A basin under our filling machine catches drips, spilt bottles and the daily hose-down. Please design its front and floor. Measure from the basin's rim and the columns' front plane.

- Side plates stand 664 mm left and right of the middle. The back plate's face lies 8 in front of the plane. All three follow your section.
- The nozzles hang 442 in front of the plane. The conveyor's frame reaches 485.
- The rear 129 is a dry room, whose front wall stands on your floor. In its middle, 64 in front of the plane, a lift motor hangs down to 178 below the rim. It is 60 square, with plugs standing out 9 to the right, and comes out downward.
- The drip tray's spout empties 390 left of the middle, 295 to 345 in front. Waste leaves through a G3/4 socket, 35 outside.
- The base beams lie 407 below the rim.

We build 60 machines a year.

The trough has to catch what falls below the nozzles, lead it to one outlet and let the motor out. Detergent and product lie in it daily, so it is 304. It is laser cut from 2 mm sheet and folded three times, which leaves no seam between front wall and floor.

The front wall stands at 541, 56 beyond the conveyor's frame and 99 beyond the nozzles. A 15 mm lip, turned inward, stiffens its long free edge. From 137 below the rim the sheet slopes back at 17° to the floor.

The motor sets the depth: with the floor's underside at 205, 25 mm stay free below it. Its opening, 86 x 68, leaves at least 4 mm round motor and plugs, and lies wholly in the dry room.

The 24 mm drain hole is 410 left of the middle and 285 in front, beside the spout. Lengthwise the floor is level, so a film of water stays and must be wiped out.

The part in OpenSCAD (millimetres):

```openscad
// Basin trough. Origin: in the middle, level with the rim, in the columns' front plane; -y is to the front.

$fn = 96;
eps = 0.1;

LIFT_Y = -64;
BASIN_HALF = 668;
BASIN_FRONT = -541;
BASIN_H = 205;
// the front wall's height, and where the slope meets the floor
BASIN_FACE = 137;
BASIN_FOLD = -314;
BASIN_T = 2;
BASIN_SIDE_T = 4;
BASIN_BACK_T = 8;
BASIN_IN = BASIN_HALF - BASIN_SIDE_T;
BASIN_LIP = 15;
BEND_R = BASIN_T;  // inside radius of the folds
MOTOR_WAY = [86, 68];  // the lift motor is lowered out through the dry room's floor
MOTOR_WAY_R = 6;
DRAIN_AT = [-410, -285];
DRAIN_D = 24;

// The basin's side view as (y, z), run on past the rear end of the floor.
module basin_line() {
    polygon([
        [BASIN_FRONT, 0],
        [BASIN_FRONT, -BASIN_FACE],
        [BASIN_FOLD, -BASIN_H],
        [BASIN_BACK_T, -BASIN_H],
        [BASIN_BACK_T, 0]
    ]);
}

// The section of the bent sheet: lip, front wall, slope and floor.
module folded() {
    difference() {
        offset(r = BEND_R + BASIN_T) offset(delta = -BEND_R - BASIN_T) basin_line();
        offset(r = BEND_R) offset(delta = -BEND_R - BASIN_T) basin_line();

        // open top, behind the lip
        translate([BASIN_FRONT + BASIN_LIP, -BASIN_FACE / 2])
            square([-BASIN_FRONT, BASIN_FACE]);

        // rear end of the floor
        translate([-BASIN_BACK_T, -BASIN_H - 1])
            square([3 * BASIN_BACK_T, BASIN_H + 2]);
    }
}

module rect(size, r) {
    offset(r = r) square([size[0] - 2 * r, size[1] - 2 * r], center = true);
}

module trough() {
    difference() {
        rotate([90, 0, 90])
            linear_extrude(height = 2 * BASIN_IN, center = true)
                folded();

        translate([DRAIN_AT[0], DRAIN_AT[1], -BASIN_H - eps])
            cylinder(d = DRAIN_D, h = BASIN_T + 2 * eps);

        translate([0, LIFT_Y, -BASIN_H - eps])
            linear_extrude(height = BASIN_T + 2 * eps)
                rect(MOTOR_WAY, MOTOR_WAY_R);
    }
}

trough();
```
